Background: the hitch of a tow tractor hangs on the rear panel of the driver's platform. This part is its back, which joins the jaw to the panel.

Requirements, with heights from the floor and widths from the middle:
- Meets the flat rear panel at four M12 bolts, 38 mm either side, at heights 95 and 197.
- Carries three horizontal lugs, 10 mm thick and 80 mm wide at their root, with undersides at 110, 150 and 240.
- Carries a 30 mm wide rest for the raised pin, in the middle between 187 and 212.
- Passes on a pull of 1,920 N straight back at height 135.
- Nothing may hang below 75.
- Works over wet, dirty floors, where hands couple trolleys.
- 60 a year.

A flat plate is enough, since every neighbour meets it on one of its two faces. It is laser-cut S235, tumbled so that no sharp edge meets a hand, and zinc-plated together with the lugs once they are welded on.

It is 10 mm thick like the lugs, so one sheet serves for all and the welds join equal sections. Between the bolt rows the pull bends it with 1,920 × 40 × 62 / 102 = 46.7 N m. On a section of 116 × 10 mm that is 24 MPa, a tenth of the yield strength.

The width of 116 mm leaves 20 mm from bolt centre to edge, and 18 mm beside each lug. The plate runs from height 77, just above the limit, to 258, which gives the top lug's weld 8 mm to land on. Holes are 13.5 mm for the M12 bolts, and the corners are rounded to 10 mm.

The part in build123d (millimetres):

```python
"""Hitch plate, drawn lying flat: x runs across from the middle, y up from the floor, z backward from the rear panel."""

from build123d import *

CLEAR = {3: 3.4, 4: 4.5, 5: 5.5, 6: 6.6, 8: 9, 10: 11, 12: 13.5}
BELLY = 75
HITCH_BOLTS = [(y, z) for y in (-38, 38) for z in (95, 197)]
HITCH_LUG_Z = (110, 150, 240)
HITCH_T = 10
HITCH_HEAD = HITCH_LUG_Z[2] + HITCH_T
CUT = Mode.SUBTRACT

with BuildPart() as plate:
    with BuildSketch():
        with Locations((0, HITCH_HEAD + 8)):
            RectangleRounded(116, HITCH_HEAD + 6 - BELLY, 10, align=(Align.CENTER, Align.MAX))
        with Locations(*HITCH_BOLTS):
            Circle(CLEAR[12] / 2, mode=CUT)
    extrude(amount=HITCH_T)

result = plate.part
```
